A pool robot steers with its pump's jet, and this part sends that jet either up into a chimney or out to one side. Take the pump's axis and the flat table round its throat as datum: a collar 76.9 mm across and 4 mm high stands on the table; a fixed dome of 42 mm inner radius, centred 9 mm up, covers the part and has a 4.4 mm pivot hole on top, from 51 to 56.6 mm up; at its foot, up to 7.5 mm above the table, the room widens to 46 mm radius for a gear. The chimney's opening lies 8.5 to 52 mm ahead of the axis and is 63 mm wide, 37 mm in its rear part; the side ports are 42 mm long and start 10 mm up. A drive pinion, 12 teeth of module 1.5, stands 52.5 mm from the axis, 120° round from the front, and gives 0.6 N m at the part for 80° each way; opposite the pinion, 43.8 mm from the axis, a 4 mm post 5 mm high stands on the table as end stop; 60,000 a year.

The fixed dome suggests the shape: a half-round hood with a single window, turning inside it. Its outer radius is 41.2 mm, 0.8 mm clear of the dome, and its wall is 2.6 mm. PP with 30% glass keeps it stiff in water.

Below, the hood turns round the collar with about 0.5 mm of play on the diameter; above, a 4 mm stud runs in the pivot hole. These two places far apart keep it upright under the jet.

The window follows the chimney's outline with 0.4 mm added and reaches from the skirt to the crown, so it doesn't throttle the upward jet. The price is a leak: turned aside, it still leaves an estimated 350 mm² open to the top.

At 52.5 mm from a 12-tooth pinion the gear has 58 teeth. The travel of 160° needs 26 of them; I keep a sector of 31, whose end teeth meet the stop about 3° past the travel. Between these teeth the rim, 41.6 mm in radius, passes the post with only 0.2 mm to spare, while the play on the collar lets the hood shift by 0.25 mm: it can rub there. That stretch of rim must be cut back to the skirt's 41.3 mm, which leaves 0.5 mm. The mould parts in the middle of the teeth, and its cavity forms the window.

CAD program (CadQuery, mm):

```python
"""Diverter. A hood with one window, turned by its toothed sector to the chimney or to either side.

Z is the pump's axis, the table lies at z = 177, and the front is -Y. The chimney's places are given with the axis at y = 100.
"""

import math
import cadquery as cq

DRAFT = 0.6


def polar(centre, r, angle):
    return (centre[0] + r * math.cos(math.radians(angle)), centre[1] + r * math.sin(math.radians(angle)))


PLATE_Z = 228
PUMP = (0, 100)
STEER_MODULE = 1.5
HOOD_TEETH = 58
STEER_ANGLE = 150
TABLE_Z = 177
HOOD_Z = 186
HOOD_R = 41.2
CHIMNEY, CHIMNEY_BACK = (31.5, 48, 72.5), 91.5  # half width, front, shoulder; its middle reaches back over the hood's crown
GUARD_VANES, VANE_T = 4, 1.5
VANE_PITCH = (2 * CHIMNEY[0] + VANE_T) / (GUARD_VANES + 1)


def symmetric(half):
    return [*half, *[(-x, y) for x, y in reversed(half)]]


def flank(module, teeth, shift, thin, r):
    """Half the angle of an involute tooth at radius r."""
    base = module * teeth / 2 * math.cos(math.radians(20))
    involute = lambda a: math.tan(a) - a
    thick = module * (math.pi / 2 + 2 * shift * math.tan(math.radians(20))) - thin
    return math.degrees(thick / (module * teeth) + involute(math.radians(20)) - involute(math.acos(min(base / r, 1))))


def gear(module, teeth, shift, thin, which=None):
    """A spur gear's outline with a tooth on +X; which: the teeth of a sector."""
    root, tip = module * (teeth / 2 + shift - 1.25), module * (teeth / 2 + shift + 1)
    radii = [root + (tip - root) * f for f in (0, 0.25, 0.5, 0.75, 1)]
    angles = [360 * k / teeth for k in which or range(teeth)]
    half = [flank(module, teeth, shift, thin, r) for r in radii]
    at = lambda r, a: polar((0, 0), r, a)
    outline = cq.Workplane("XY").moveTo(*at(root, angles[0] - half[0]))
    for a, b in zip(angles, [*angles[1:], angles[0] + 360]):
        rise = [at(r, a - h) for r, h in zip(radii, half)]
        fall = [at(r, a + h) for r, h in zip(radii, half)][::-1]
        outline = (
            outline.spline(rise[1:], includeCurrent=True)
            .lineTo(*fall[0])
            .spline(fall[1:], includeCurrent=True)
            .threePointArc(at(root, (a + b) / 2), at(root, b - half[0]))
        )
    return outline.close()


def cupola(r, z0):
    """A half ball about the hood's centre, on a skirt that widens down to z0."""
    return (
        cq.Workplane("YZ")
        .moveTo(0, z0)
        .lineTo(r + 0.012 * (HOOD_Z - z0), z0)
        .lineTo(r, HOOD_Z)
        .threePointArc((r * math.sqrt(0.5), HOOD_Z + r * math.sqrt(0.5)), (0, HOOD_Z + r))
        .close()
        .revolve(360, (0, 0, 0), (0, 1, 0))
    )


def chimney_plan(grow=0):
    """The chimney's outline, grown: its full width in front of the shoulder, and narrower behind it."""
    w, front, shoulder = CHIMNEY
    wide, narrow = w + grow, w - VANE_PITCH + grow
    return symmetric(
        [(wide, front - grow), (wide, shoulder + grow), (narrow, shoulder + grow), (narrow, CHIMNEY_BACK + grow)]
    )


def hood_window():
    """As large as the chimney, from the hood's skirt to its crown."""
    plan = chimney_plan(0.4)
    sketch = cq.Sketch().polygon([*plan, plan[0]]).vertices().fillet(3)
    down = cq.Plane(origin=(0, -PUMP[1], PLATE_Z), xDir=(-1, 0, 0), normal=(0, 0, -1))
    return cq.Workplane(down).placeSketch(sketch).extrude(PLATE_Z - HOOD_Z - 1.5, taper=DRAFT)


z0 = TABLE_Z + 0.1
sector = (
    gear(STEER_MODULE, HOOD_TEETH, 0, 0.2, range(-15, 16))
    .extrude(5)
    .rotate((0, 0, 0), (0, 0, 1), STEER_ANGLE)
    .translate((0, 0, z0))
)
post = cq.Workplane("XY", origin=(0, 0, HOOD_Z + HOOD_R - 1)).circle(2).extrude(7, taper=DRAFT)

result = (
    cupola(HOOD_R, z0)
    .union(sector)
    .cut(cupola(HOOD_R - 2.6, z0 - 1))
    .cut(hood_window())
    .union(post)
)
```
